- Ties one end of an open toothed belt to the underside of a printer's bed. The same piece serves front and rear.
- Datum: first screw's axis, bed underside z = 0, y backwards.
- Screws from above: M3 at x 0 and 20.5.
- Belt: XL, pitch 5.08 mm, 6.35 wide, 2.28 thick, standing on edge. Its middle is at z −20, its pitch line at x 5.02, teeth towards x = 0. It pulls with up to 45 N along y.
- The two anchors together must take up one belt pitch.
- The front one trips a switch lever at x 10.5, z −21 to −24.6, with a face at y +11.
- A fixed plate lies at z −26. A fixed idler comes to y −9 of the rear one.
- 400 a year.

The belt runs 20 mm below the bed, so its pull tries to bend the anchor off. A web 18 mm long in the direction of pull takes this: 45 N × 16 mm on a section of 10.2 × 18 mm gives 1.3 MPa, which solid-printed ABS carries easily.

The belt slides up into a slot between a 7 mm thick post and the web. Teeth shaped to fit the belt's lock it, and a small lip at the mouth stops it from dropping out. At the front, the belt's end is also folded back round the post. The grip has 0.4 mm of room for printing errors.

The 4 mm flange has slots that allow 2.6 mm of sliding, so two anchors give 5.2 mm, just over one pitch. One nut enters a side pocket in the post.

The web's rear face, at y +11, doubles as the switch's striker. The anchor ends at z −25, 1 mm above the plate. It is printed flange down.

The part in FreeCAD (millimetres):

```python
"""Belt anchor. About its post's top. The belt's teeth lock in the slot between post and web; the web strikes the home switch. It slides on its screws to tension the belt."""

from math import degrees, pi
import FreeCAD as App
import Part
from FreeCAD import Vector

BEARING_W = 7
NUT_FLATS = {3: 5.5, 4: 7, 8: 13}
CLEAR = {3: 3.4, 4: 4.5, 8: 8.4}
TRAP_PLAY = 0.3
BELT_PITCH, BELT_W, BELT_BACK, BELT_ROOT, BELT_TIP = 5.08, 6.35, 0.76, 0.25, 1.52  # XL; heights from the pitch line
BELT_TOOTH_ROOT_W, BELT_TOOTH_TIP_W = 2.57, 1.37
BELT_PLAY, BELT_LIP, BELT_LIP_L = 0.4, 0.3, 1  # in the printed grips: a slot of 1.4 and a mouth of 1.1 for the belt's back of 1.0
FIRST_TOOTH = BELT_PITCH / 4
GUIDE_H = 2.5
IDLER_STACK = 2 * GUIDE_H + BEARING_W
Y_MOUNT_TOP = 60
Y_BELT_Z = Y_MOUNT_TOP + IDLER_STACK / 2
ANCHOR_XS, ANCHOR_POST_D = (12.5, 33), 7
ANCHOR_FLANGE_T, ANCHOR_WEB_YS, ANCHOR_JAW_Y, ANCHOR_WEB_X, ANCHOR_H, ANCHOR_NUT_ROOM = 4, (-7, 11), -2, 28.5, 25, 7
ANCHOR_SLOT = 2.6  # both anchors together take up one tooth
ANCHOR_POST_HALF = 3.5
FOLD_R = ANCHOR_POST_D / 2 + BELT_TIP
BED_Z = 86


def block(xs, ys, zs):
    return Part.makeBox(*(abs(b - a) for a, b in (xs, ys, zs)), Vector(min(xs), min(ys), min(zs)))


def both(half):
    return (-half, half)


def slot(a, b, width, depth):
    """Round-ended slot between the centres a and b, extruded downward."""
    along = (b - a).normalize() * (width / 2)
    side = Vector(-along.y, along.x, 0)
    outline = [
        Part.LineSegment(a + side, b + side),
        Part.Arc(b + side, b + along, b - side),
        Part.LineSegment(b - side, a - side),
        Part.Arc(a - side, a - along, a + side),
    ]
    return Part.Face(Part.Wire([c.toShape() for c in outline])).extrude(Vector(0, 0, -depth))


def belt_tooth(s, top, play):
    """Room for one tooth of the belt folded round the post. s: the way along the belt from the fold's start; play: room on the toothed side."""
    half = [(BELT_TOOTH_ROOT_W / 2, -0.2), (BELT_TOOTH_ROOT_W / 2, BELT_ROOT + play), (BELT_TOOTH_TIP_W / 2, BELT_TIP + play)]
    points = [Vector(FOLD_R - v, u - ANCHOR_POST_HALF, top) for u, v in half + [(-u, v) for u, v in half[::-1]]]
    tooth = Part.Face(Part.makePolygon(points + points[:1])).extrude(Vector(0, 0, -ANCHOR_H))
    fold = pi * FOLD_R
    turn = min(max(s, 0), fold)
    tooth = tooth.rotated(Vector(0, -ANCHOR_POST_HALF, 0), Vector(0, 0, 1), -degrees(turn / FOLD_R))
    return tooth.translated(Vector(0, max(-s, s - fold, 0), 0))


far, back, roof, jaw = ANCHOR_XS[1] - ANCHOR_XS[0], FOLD_R + BELT_BACK, Y_BELT_Z + BELT_W / 2 - BED_Z, (ANCHOR_JAW_Y, ANCHOR_WEB_YS[1])

anchor = slot(Vector(0, 0, 0), Vector(far, 0, 0), 11, ANCHOR_FLANGE_T)
anchor = anchor.fuse(slot(Vector(0, -ANCHOR_POST_HALF, 0), Vector(0, ANCHOR_POST_HALF, 0), ANCHOR_POST_D, ANCHOR_H))
anchor = anchor.fuse(block((0, back), jaw, (-ANCHOR_H, 0)))
anchor = anchor.fuse(block((back, ANCHOR_WEB_X - ANCHOR_XS[0]), ANCHOR_WEB_YS, (-ANCHOR_H, 0)))
anchor = anchor.fuse(block((0, back), ANCHOR_WEB_YS, (-ANCHOR_FLANGE_T - ANCHOR_NUT_ROOM - 2, 0)))  # solid beside the nut's room
anchor = anchor.removeSplitter()

# the fold starts a whole number of pitches from the pulley
belt_top = roof + BELT_PLAY / 2
anchor = anchor.cut(block((FOLD_R - BELT_ROOT - BELT_PLAY, back), ANCHOR_WEB_YS, (belt_top - ANCHOR_H, belt_top)))
for k in range(-3, 4):
    anchor = anchor.cut(belt_tooth(BELT_PITCH - FIRST_TOOTH + k * BELT_PITCH, belt_top, BELT_PLAY))
anchor = anchor.removeSplitter()

anchor = anchor.fuse(block((back - BELT_LIP, back), jaw, [roof - BELT_W - BELT_PLAY / 2 - u for u in (0, BELT_LIP_L)]))
anchor = anchor.cut(block((-ANCHOR_POST_D, (NUT_FLATS[3] + TRAP_PLAY) / 2), both(3.3 + ANCHOR_SLOT / 2), (-ANCHOR_FLANGE_T - ANCHOR_NUT_ROOM, -ANCHOR_FLANGE_T)))
for x in (0, far):
    anchor = anchor.cut(slot(Vector(x, -ANCHOR_SLOT / 2, 0), Vector(x, ANCHOR_SLOT / 2, 0), CLEAR[3], ANCHOR_FLANGE_T))

result = anchor.removeSplitter()
Part.show(result)
```
